The steering of a floor-cleaning robot hangs from a 5 mm steel floor, too thin to bear its loads. This part backs that floor from below. Datum: the steering axis; x across, y rearward, mm.

- Steering housing: spigot 80; four M8 screws on a 102 circle, at 45°, reaching 13 below the floor's top.
- Servo at (122.5, 0): spigot 60; four M6 on a 100 circle, at 45°.
- Two M12×1 sensors at (±30.4, −65.3); an M6 cable clip at (150, 65).
- Cables pass at (±155, −95) in grommets that clip into 28 mm holes in the floor and have 34 mm lips; an actuator passes at (−145, −1), needing 44 by 60.
- Frame rails stand 360 apart.
- Below it join a ring guard, 220 outside, and two steering stops at radius 75, each taking 7.9 kN.
- A turning pin passes 11 below the floor's underside.
- Wheel load: 1.76 kN sideways at the ground, 300 below.
- 300 a year.

The sideways load makes 1760 × 0.3 = 530 N m, which the housing's screws take as pairs 72 mm apart: 3.7 kN each. The floor alone would yield: half the moment over a width of 200 mm gives 265,000/(200 × 5²/6) = 318 MPa. So I add a 10 mm plate. The M8 screws then have 8 mm of thread, one full diameter, and the turning pin still clears by 1 mm.

S235 welds readily to the floor and rails. The plate is laser cut, with no bends, and is tapped after the stops are welded on, so that heat can't pull the threads.

It fills the 360 mm between the rails and is 200 mm long. A 226 mm disc about the steering axis is merged into that outline, because the ring guard would otherwise overhang the rear edge. It leaves 3 mm outside the ring for its weld. The openings are 0.3 mm over the two spigots, like those in the floor.

The two cable holes are 38 mm. At 28 mm, like the floor's, they would leave the grommets' 34 mm lips no room to open under the floor, and the cables could chafe on bare steel. At 38 mm the lips have 2 mm to spare all round, and 6 mm of plate still remains to its side edges.

CAD program (build123d, mm):

```python
"""Doubler. Its top, against the floor, lies at z = 0, and the steering axis stands at x = 0, y = -410."""

import math
from build123d import *

X, Y, Z = Vector(1, 0, 0), Vector(0, 1, 0), Vector(0, 0, 1)
asin = lambda ratio: math.degrees(math.asin(ratio))


def at(x, y, z, way=Z, along=None):
    """A place whose z axis points along way."""
    return Plane((x, y, z), x_dir=along, z_dir=way).location


def ring(centre, diameter, count, start=0):
    return [centre * Rot(0, 0, start + 360 * k / count) * Pos(diameter / 2, 0, 0) for k in range(count)]


def lifted(places, height):
    return [place * Pos(0, 0, height) for place in places]


FLOOR_Z = 305
FLOOR_T = 5
RAIL_X = 195
RAIL_W = 30
UNDER = FLOOR_Z - FLOOR_T
RAIL_IN = RAIL_X - RAIL_W / 2
FLOOR = Pos(0, 0, FLOOR_Z)
DOUBLER, DOUBLER_T = Pos(0, 0, UNDER), 10
LUG_T = 8
BUSH_COLLAR, WELDED_GAP, LINK_GAP = 1, 2, 1.5  # gaps in the lift whose actuator passes through this plate
FLOOR_WAYS = [FLOOR * Pos(x, y, 0) for x, y in ((-155, -505), (155, -505), (285, -420), (-285, -420), (298, 300), (-298, 300), (240, -400), (298, 345), (290, -383))]
GROMMET_D = 28
STEER = Pos(0, -410, 0)
FORK = STEER * Pos(0, 0, 266)
FORK_LEG = -66
HOUSING = STEER * FLOOR
MODULE = 2.5
GEAR_TEETH = 80
PINION_TEETH = 18
GEAR_T = 14
SHIELD_T = 2
SHIELD_R = 108
GEAR = FORK * Pos(0, 0, SHIELD_T)
SERVO = HOUSING * Pos(MODULE * (GEAR_TEETH + PINION_TEETH) / 2, 0, 0)
CABLE_CLIPS = [at(150, -345, UNDER - DOUBLER_T, -Z, X), STEER * at(FORK_LEG, 68, 212, -X, Z)]
HOUSING_SCREWS = ring(HOUSING * Pos(0, 0, 12), 102, 4, 45)
SERVO_SCREWS = ring(SERVO * Pos(0, 0, 10), 100, 4, 45)
SWITCH_R = 72
SWITCH_GAP = 1  # from each proximity switch, whose range is 2, to the steel that it sees; set by its thread
STEER_SWITCHES = [STEER * Rot(0, 0, side * 25) * Pos(0, -SWITCH_R, GEAR.position.Z + GEAR_T + SWITCH_GAP) for side in (1, -1)]
ARM = 250
DECK_LIFT = 80
TOWER_X = 222
ARM_DROOP = asin(DECK_LIFT / ARM)
LOWER_ARM = at(TOWER_X + WELDED_GAP + LUG_T, -235, 220, X, Y) * Rot(0, 0, -ARM_DROOP)  # x runs along the arm
LEVER_TIP = (-175, -14)
ACTUATOR_X = -145
LEVER = LOWER_ARM * Pos(0, 0, ACTUATOR_X - LUG_T / 2 - LINK_GAP - LOWER_ARM.position.X)
LEVER_PIN = at(*(LEVER * Pos(*LEVER_TIP, LUG_T + LINK_GAP + BUSH_COLLAR)).position, X, Y)
ACTUATOR = Pos(ACTUATOR_X, LEVER_PIN.position.Y, LEVER_PIN.position.Z)
UP = (Align.CENTER, Align.CENTER, Align.MIN)
DOWN = (Align.CENTER, Align.CENTER, Align.MAX)
CUT = Mode.SUBTRACT
HERE = Location()


def outline(*corners):
    """A polygon; a corner's third number is its radius."""
    with BuildSketch() as sketch:
        Polygon(*(corner[:2] for corner in corners), align=None)
        for x, y, *radius in corners:
            if radius and radius[0]:
                fillet(sketch.vertices().sort_by_distance((x, y, 0))[0], radius[0])
    return sketch.sketch


def mirrored(*corners):
    """The corners of an outline's right half, from the bottom up, and those of its left half."""
    return [*corners, *((-x, *rest) for x, *rest in reversed(corners) if x)]


def rectangle(width, height, radius=0):
    return outline(*mirrored((width / 2, -height / 2, radius), (width / 2, height / 2, radius)))


def prism(sketch, z0, z1, frame=HERE, mode=Mode.ADD):
    """Extrudes a sketch from z0 to z1 of a frame."""
    add(frame * extrude(Pos(0, 0, z0) * sketch, z1 - z0, dir=Z, mode=Mode.PRIVATE), mode=mode)


def block(x0, x1, y0, y1, z0, z1, radius=0, mode=Mode.ADD):
    prism(rectangle(x1 - x0, y1 - y0, radius), z0, z1, Pos((x0 + x1) / 2, (y0 + y1) / 2, 0), mode)


def rod(diameter, z0, z1, frame=HERE, mode=Mode.ADD):
    with Locations(frame * Pos(0, 0, z0)):
        Cylinder(diameter / 2, z1 - z0, align=UP, mode=mode)


def holes(places, diameter, frame=HERE, depth=30, above=3):
    """Holes along the z axes of places, in a piece that stands at frame."""
    with Locations(*(frame.inverse() * place * Pos(0, 0, above) for place in places)):
        Cylinder(diameter / 2, depth + above, align=DOWN, mode=CUT)


def steering_openings(frame):
    holes([HOUSING], 80.3, frame)
    holes([SERVO], 60.3, frame)
    holes(FLOOR_WAYS[:2], GROMMET_D, frame)
    prism(rectangle(44, 60, 10), -20, 1, Pos(ACTUATOR_X, ACTUATOR.position.Y - 6, 0), CUT)


with BuildPart() as doubler:
    block(-RAIL_IN, RAIL_IN, -535, -335, -DOUBLER_T, 0, 8)
    rod(2 * SHIELD_R + 10, -DOUBLER_T, 0, STEER)
    steering_openings(DOUBLER)
    holes(FLOOR_WAYS[:2], 38, DOUBLER)  # wider than the floor's, so that the grommets' lips of 34 can open under it
    holes(HOUSING_SCREWS, 8, DOUBLER)
    holes(SERVO_SCREWS + CABLE_CLIPS[:1], 6, DOUBLER)
    holes(lifted(STEER_SWITCHES, 25), 12, DOUBLER)

result = doubler.part
```
